- Closes one end of a mower's electrical box and lets cooling air through. The air enters at one end and leaves at the other; a single design should serve both.
- Datum: the box's lower front corner, seen from the side.
- Walls and floor: the box is 158 mm deep. The part is welded to the edges of its front, floor and back.
- Lid: its underside is 186 mm up, level to 94 mm back, then falls at 45° to 122 mm up at the back. A foam seal, squeezed to 2 mm, lies between lid and part.
- Fan or filter: bolted inside by four M4 screws on an 82.5 mm square, centred 79 mm back and 67 mm up. The fan's opening is 88 mm across.
- Fingers and stones must stay out; rain and dust are met by the filter.
- 800 a year.

Nothing here needs a bend: the neighbours give the edges their support. So it is a flat 1.5 mm mild steel plate, laser-cut in one pass with its grille. Being flat, the same piece turns over for the other end.

The upper edge follows the lid 2 mm below its sheet: level at 184 mm, then down at 45° to about 119 mm at the back. The foam then seals along this edge, except for the last 6 mm at the back, where the tape ends. The two lower corners are rounded by 3 mm.

The grille has four rings of curved slots, 5 mm wide, which are too narrow for a finger. The outermost reaches a radius of 42.5 mm, inside the fan's 44. Three bridges hold each ring, 5 mm wide, with 4 mm of metal between rings. The slots open about 30 cm².

Four 4.5 mm holes take the fan's or the filter's screws. At under 200 mm each way, the piece also fits a 300 mm tumbler.

The model, in build123d:

```python
"""Box end, with the round grille for the fan's air. Drawn flat in the mower's measures: x runs rearward (its y) and y upward (its z), and the box's lower front corner lies at (290, 268)."""

import math
from build123d import *

THIN = 1.5  # box and lid
CLEAR = {3: 3.4, 4: 4.5, 6: 6.6, 8: 9, 10: 11}  # clearance holes
BOX_FRONT, BOX_REAR, BOX_Z, BOX_TOP = 290, 448, 268, 452
RIDGE_Y = 384
SEAL_FITTED = 2
LID_UNDER = BOX_TOP + SEAL_FITTED
LID_Z = LID_UNDER + THIN / 2
BOX_MID_Y = (BOX_FRONT + BOX_REAR) / 2
FAN_Z = 335
FAN_PITCH = 82.5
CUT = Mode.SUBTRACT
SIDES = (1, -1)  # both ways from a centre


def outline(*corners):
    """A sketch through corners (u, v), or (u, v, radius) where it is rounded."""
    with BuildSketch() as shape:
        Polygon(*[c[:2] for c in corners], align=None)
        for u, v, radius in [c for c in corners if len(c) > 2]:
            fillet(shape.vertices().sort_by_distance((u, v, 0))[0], radius)
    return shape.sketch


def holes(d, *places):
    with Locations(*places):
        Circle(d / 2, mode=CUT)


FAN_HOLES = [(BOX_MID_Y + a * FAN_PITCH / 2, FAN_Z + b * FAN_PITCH / 2) for a in SIDES for b in SIDES]


def under_lid(depth, end):
    """The line in y and z that runs this far under the lid's sheet, from the box's front to y = end."""
    off = THIN / 2 + depth
    return (BOX_FRONT, LID_Z - off), (RIDGE_Y - off * math.tan(math.pi / 8), LID_Z - off), (end, LID_Z - (end - RIDGE_Y) - off * math.sqrt(2))


with BuildPart() as end:
    with BuildSketch():
        add(outline((BOX_FRONT, BOX_Z, 3), (BOX_REAR, BOX_Z, 3), *under_lid(SEAL_FITTED, BOX_REAR)[::-1]))
        with Locations((BOX_MID_Y, FAN_Z)):
            for r in (13, 22, 31, 40):
                gap = math.degrees(5 / r)
                for start in (90, 210, 330):
                    SlotArc(CenterArc((0, 0), r, start + gap, 120 - 2 * gap, mode=Mode.PRIVATE), 5, mode=CUT)
        holes(CLEAR[4], *FAN_HOLES)
    extrude(amount=THIN)

result = end.part
```
